A home robot's right drive wheel hangs on a sprung arm, which also carries the gear motor. Datum: the wheel axis and the arm's outer face.

- Motor, inboard: body 36 mm, boss 22 × 2.5 mm, four M3 threads on a 28 mm circle.
- Bearing housing, outboard: spigot 38 × 2 mm, flange 56 mm, three M4 screws on a 46 mm circle, one pointing forward.
- Pivot: 104 mm behind and 12 mm below the axis. Two flanged bushes, 8 × 10 × 7.5 mm with 1 mm flanges, run on a journal 22.15 mm long between shoulder and circlip.
- Rubber buffer, 15 mm across, inside a spring 19 mm across: its face is 23 mm above the axis, its middle 55 mm ahead and 10 mm inside the outer face.
- After a 4° drop, the arm must land on a plate edge 74 to 78 mm ahead, 3.7 mm below the axis' normal height, and press a switch just behind it.
- A battery clamp reaches to 11 mm inside the outer face, 33 to 87 mm behind the axis.
- Wheel load 110 N, 28.5 mm outboard; torque 3.8 N m.
- 1,000 a year.

The arm must hold motor and bearing housing on one axis and squeeze past a battery clamp. I mill it from 25 mm 6061-T6 plate in two set-ups and face both sides, to 20 mm +0/−0.1, because rolled plate varies by more than the pivot's play; a die-casting tool doesn't pay at this number.

The 20 mm thickness plus two bush flanges fills the journal with 0.15 mm of play. A 37 mm pocket takes the motor from inside and leaves a 6 mm wall. The housing's recess takes 2 mm of that, so the motor screws clamp 4 mm, their countersunk heads flush under the housing.

Between boss and pivot the shank is only 9 mm thick, which clears the clamp by 2 mm. The offset wheel twists it with 110 × 38.5 = 4.2 N m; on 9 × 22 mm that is about 10 MPa.

The nose is 14 mm high and runs to 82 mm, past the plate edge, so the same piece meets buffer, switch and lower stop.

The model, in FreeCAD:

```python
"""Swing arm right."""

import math
import FreeCAD as App
import Part
from FreeCAD import Vector

ARM_T = 20
ARM_R = 28
ARM_FLANGE = 6
SHANK_T, SHANK_H, KNUCKLE_L = 9, 22, 12  # the shank is thin where it passes the battery's clamp
SWING = 104
SWING_DOWN = 12
NOSE_L = 82
NOSE_UP = 9
NOSE_H = 14
BUSH_D = 10
LEAD_IN = 0.3
MOTOR_D = 36
MOTOR_BOSS_D = 22
MOTOR_PCD = 28
SPIGOT_D = 38
SPIGOT_H = 2
HOUSING_PCD = 46

UP, DOWN = Vector(0, 0, 1), Vector(0, 0, -1)


def on_circle(pcd, angles):
    return [(pcd / 2 * math.cos(math.radians(a)), pcd / 2 * math.sin(math.radians(a))) for a in angles]


MOTOR_SCREWS, HOUSING_SCREWS = on_circle(MOTOR_PCD, (45, 135, 225, 315)), on_circle(HOUSING_PCD, (0, 120, 240))
POCKET_D = MOTOR_D + 1
SHANK_REAR, SHANK_FRONT = KNUCKLE_L - SWING, -ARM_R - 1


def blend(side, y, away, r=8):
    """Fillet between the round body and a level edge at y: its angle on the body, its end on the edge, its arc."""
    cy = y + away * r
    centre = Vector(side * math.sqrt((ARM_R + r) ** 2 - cy ** 2), cy, 0)
    on_body = centre * (ARM_R / (ARM_R + r))
    on_edge = Vector(centre.x, y, 0)
    middle = centre + (on_body + on_edge - centre * 2).normalize() * r
    angle = math.degrees(math.atan2(on_body.y, on_body.x)) % 360
    return angle, on_edge, Part.Arc(on_body, middle, on_edge).toShape()


def arm_outline():
    """Of the right arm, whose y points up."""
    nose_top = NOSE_UP + NOSE_H
    shank_top, shank_low = -SWING_DOWN + SHANK_H / 2, -SWING_DOWN - SHANK_H / 2
    a1, p1, nose_low_fillet = blend(1, NOSE_UP, -1)
    a2, p2, nose_top_fillet = blend(1, nose_top, 1)
    a3, p3, shank_top_fillet = blend(-1, shank_top, 1)
    a4, p4, shank_low_fillet = blend(-1, shank_low, -1)
    r = 2
    edges = [
        Part.makeCircle(ARM_R, Vector(0, 0, 0), UP, 0, a1),
        nose_low_fillet,
        Part.makeLine(p1, Vector(NOSE_L - r, NOSE_UP, 0)),
        Part.makeCircle(r, Vector(NOSE_L - r, NOSE_UP + r, 0), UP, 270, 360),
        Part.makeLine(Vector(NOSE_L, NOSE_UP + r, 0), Vector(NOSE_L, nose_top - r, 0)),
        Part.makeCircle(r, Vector(NOSE_L - r, nose_top - r, 0), UP, 0, 90),
        Part.makeLine(Vector(NOSE_L - r, nose_top, 0), p2),
        nose_top_fillet,
        Part.makeCircle(ARM_R, Vector(0, 0, 0), UP, a2, a3),
        shank_top_fillet,
        Part.makeLine(p3, Vector(-SWING, shank_top, 0)),
        Part.makeCircle(SHANK_H / 2, Vector(-SWING, -SWING_DOWN, 0), UP, 90, 270),
        Part.makeLine(Vector(-SWING, shank_low, 0), p4),
        shank_low_fillet,
        Part.makeCircle(ARM_R, Vector(0, 0, 0), UP, a4, 360),
    ]
    return Part.Face(Part.Wire(edges))


def countersink(at, way, r):
    """90 degree cone."""
    return Part.makeCone(r, 0, r, at, way)


arm = arm_outline().extrude(Vector(0, 0, -ARM_T))
cuts = [
    Part.makeCylinder(POCKET_D / 2, ARM_T - ARM_FLANGE, Vector(0, 0, -ARM_T)),
    Part.makeBox(SHANK_FRONT - SHANK_REAR, 2 * ARM_R, ARM_T, Vector(SHANK_REAR, -ARM_R, -SHANK_T - ARM_T)),
    Part.makeCylinder((MOTOR_BOSS_D + 0.1) / 2, ARM_T + 2, Vector(0, 0, 1), DOWN),
    Part.makeCylinder(SPIGOT_D / 2, SPIGOT_H, Vector(0, 0, 0), DOWN),
]
for x, y in MOTOR_SCREWS:
    cuts.append(Part.makeCylinder(3.4 / 2, ARM_FLANGE, Vector(x, y, -SPIGOT_H), DOWN))
    cuts.append(countersink(Vector(x, y, -SPIGOT_H), DOWN, 6.72 / 2))
for x, y in HOUSING_SCREWS:
    cuts.append(Part.makeCylinder(4 / 2, ARM_T + 2, Vector(x, y, 1), DOWN))  # M4
cuts.append(Part.makeCylinder(BUSH_D / 2, ARM_T + 2, Vector(-SWING, -SWING_DOWN, 1), DOWN))
cuts.append(countersink(Vector(-SWING, -SWING_DOWN, 0), DOWN, BUSH_D / 2 + LEAD_IN))
cuts.append(countersink(Vector(-SWING, -SWING_DOWN, -ARM_T), UP, BUSH_D / 2 + LEAD_IN))
for tool in cuts:
    arm = arm.cut(tool)

result = arm
Part.show(result)
```
